We need a weather cover for the electronics bay in a drone's front deck. Datum is the centreline at the edge of the battery's lid, x forward, at the height of four seats with M3 inserts: x = 11, y = ±80 and x = 176, y = ±78 mm.

A satellite receiver, 80 x 70 x 26 mm and 95 g, stands on the roof with its centre at x = 101; its screws are 66 x 56 mm apart and its lead goes below. A latch tab 8 mm wide comes up through the roof and sweeps x = 15 to 33. Its knob, screwed on last, has a plate 20 mm wide that roofs x = 9 to 39 while the latch is shut, with its underside 26.5 mm above the seats. The side panels' lips rise 5 mm above the seats, 135 mm out at x = 2 and 101 mm out at x = 147. Two spar clamps, 7 mm high, begin at x = 194, between 93 and 119 mm out. A gutter 240 mm long will be bonded to the cover's back, from 1 to 9 mm above the seats, to catch the rain from the gap at the lid. Sun, rain and salt; five a year.

A shell with bosses, notches and a rimmed slot, five times a year, doesn't pay for a mould. I print it in PA12 powder with 2.5 mm walls, which thin to 2 mm at the top of the front bevel and to 1 mm in the back's upper corners.

It is 200 mm long and tapers from 272 to 206 mm wide. The roof stands 24 mm above the seats, with bevelled sides that shed water. Four 9 mm posts reach down to the seats, so the screws clamp solid plastic and don't bend the roof. Their holes are 3.6 mm for M3, because the seats may be printed too and both will scatter.

Under the receiver, four bosses 12 mm deep take self-tapping screws in 2.3 mm holes. A 9 mm hole ahead of it takes the lead in a grommet. That hole has no rim, and the split grommet's 4 mm bore leaves 0.5 mm round the 3 mm lead, so rain would drip onto the electronics if the grommet were left bare. Once the lead is in, I cover the grommet and its slit with neutral-cure silicone, from the roof up to the lead; the acid-cure kind can corrode the contacts below. The seal is cut away and renewed when the receiver is changed. The latch slot leaves 1 mm round the tab's sweep, and a rim 2 mm high keeps water on the roof from running in. The lower edge is cut away over the panels' lips and the spar clamps.

The part in FreeCAD (millimetres):

```python
"""Front cover, drawn from the drone's own origin: the brief's datum lies at x = 394, y = 0, z = 716."""

import FreeCAD as App
import Part
from FreeCAD import Vector

ROTOR_X = 610
DECK = 702  # axes of the spars
RAIL_Y = 150
TRUSS_Y = 106  # middles of the spar clamps
PILOT = 2.3  # for 2.9 screws in nylon
WALL = 2.5  # printed shells
SPAR = 28
TEE_W = 26
POST_T = 8
ROOT_CAP_T = 4.76
PANEL_TOP = 721
NOSE_FROM = 541
NOSE_TOP = 717
COVER_FROM, COVER_SHOULDER, COVER_TOP = 396, 722, 740
COVER_BASE, COVER_ROOF = (136, 596, 103), (122, 587, 90)  # half width at the battery, nose x, half width there
COVER_SCREWS = ((405, 80), (570, 78))
COVER_CLEAR = 3.6  # ISO 273 coarse, since the seats may be printed too
GNSS_X, GNSS_SIZE, GNSS_SCREWS = 495, (80, 70, 26), (66, 56)
CASE_X = (272, 386)
CASE_Y = 89.5
WELL_PLAY = 0.8
CHASSIS_TOP = 716
LATCH_PAD = 8
LATCH_STROKE = 12
TAB_X = 14
TAB_L = 6
TAB_W = 8
SLOT_PLAY = 1
RIM = 2
LEAD_WAY_D = 9
WELL_X, WELL_Y = (CASE_X[0] - WELL_PLAY, CASE_X[1] + WELL_PLAY), CASE_Y + WELL_PLAY
BOTH = (1, -1)
UP = Vector(0, 0, 1)
DOWN = Vector(0, 0, -1)


def rod(point, way, d, length):
    """A round boss from point along way."""
    return Part.makeCylinder(d / 2, length, Vector(*point), way)


def block(xs, ys, zs):
    """A box between two x, two y and two z."""
    size = [abs(b - a) for a, b in (xs, ys, zs)]
    return Part.makeBox(*size, Vector(min(xs), min(ys), min(zs)))


def about(middle, size):
    return middle - size / 2, middle + size / 2


def cover_plan(plan, z, inset, ahead=0):
    """The cover's outline at z; ahead runs its sides on past the front by that share of their length."""
    wide, x, narrow = plan
    front, back = COVER_FROM + inset, x - inset
    wide, narrow = wide - inset, narrow - inset
    front, wide = front - ahead * (back - front), wide + ahead * (wide - narrow)
    points = [Vector(front, wide, z), Vector(front, -wide, z), Vector(back, -narrow, z), Vector(back, narrow, z)]
    return Part.makePolygon(points + points[:1])


COVER_HOLES = [(x, s * y) for x, y in COVER_SCREWS for s in BOTH]
GNSS_HOLES = [(s * GNSS_SCREWS[0] / 2, t * GNSS_SCREWS[1] / 2) for s in BOTH for t in BOTH]
GNSS_WAY = (GNSS_X + GNSS_SIZE[0] / 2 + 19, 20)
LATCH_X = WELL_X[1] + LATCH_PAD
TAB_SLOT = (TAB_X - SLOT_PLAY, TAB_X + TAB_L + LATCH_STROKE + SLOT_PLAY)

# the outside runs on past the front and is trimmed flat there
outside = Part.makeLoft([cover_plan(COVER_BASE, NOSE_TOP, 0, 0.1), cover_plan(COVER_BASE, COVER_SHOULDER, 0, 0.1), cover_plan(COVER_ROOF, COVER_TOP, 0, 0.1)], True, True)
outside = outside.cut(block((COVER_FROM - 50, COVER_FROM), (-RAIL_Y, RAIL_Y), (NOSE_TOP - 5, COVER_TOP + 5)))

# the cavity stops at the front wall
cavity = Part.makeLoft([cover_plan(COVER_BASE, NOSE_TOP, WALL), cover_plan(COVER_BASE, COVER_SHOULDER - 1, WALL), cover_plan(COVER_ROOF, COVER_TOP - WALL, 1)], True, True)
cavity = cavity.cut(block((COVER_FROM, COVER_FROM + WALL), about(0, 2 * COVER_ROOF[0] - 4), (NOSE_TOP, COVER_TOP)))
cover = outside.cut(cavity)

bosses = []
cuts = []
for s in BOTH:
    cuts.append(block(about(ROTOR_X, SPAR + 2 * POST_T + 1), about(s * TRUSS_Y, TEE_W + 1), (NOSE_TOP, DECK + SPAR / 2 + ROOT_CAP_T + 3)))
    cuts.append(block((COVER_FROM, NOSE_FROM), (s * (WELL_Y + 8), s * RAIL_Y), (NOSE_TOP, PANEL_TOP + 0.5)))  # over the side panel's edge
for x, y in COVER_HOLES:
    bosses.append(rod((x, y, CHASSIS_TOP), UP, 9, COVER_TOP - CHASSIS_TOP))
    cuts.append(rod((x, y, CHASSIS_TOP), UP, COVER_CLEAR, COVER_TOP - CHASSIS_TOP))
for x, y in GNSS_HOLES:
    bosses.append(rod((GNSS_X + x, y, COVER_TOP), DOWN, 8, 12))
    cuts.append(rod((GNSS_X + x, y, COVER_TOP), DOWN, PILOT, 12))
cuts.append(rod((*GNSS_WAY, COVER_TOP), DOWN, LEAD_WAY_D, WALL))  # its split grommet is covered with neutral-cure silicone once the lead is in
slot = [LATCH_X + x for x in TAB_SLOT]
bosses.append(block((slot[0] - RIM, slot[1] + RIM), about(0, TAB_W + 2 * (SLOT_PLAY + RIM)), (COVER_TOP, COVER_TOP + RIM)))
cuts.append(block(slot, about(0, TAB_W + 2 * SLOT_PLAY), about(COVER_TOP, 10)))

cover = cover.fuse(bosses).removeSplitter()
result = cover.cut(cuts).removeSplitter()
Part.show(result)
```
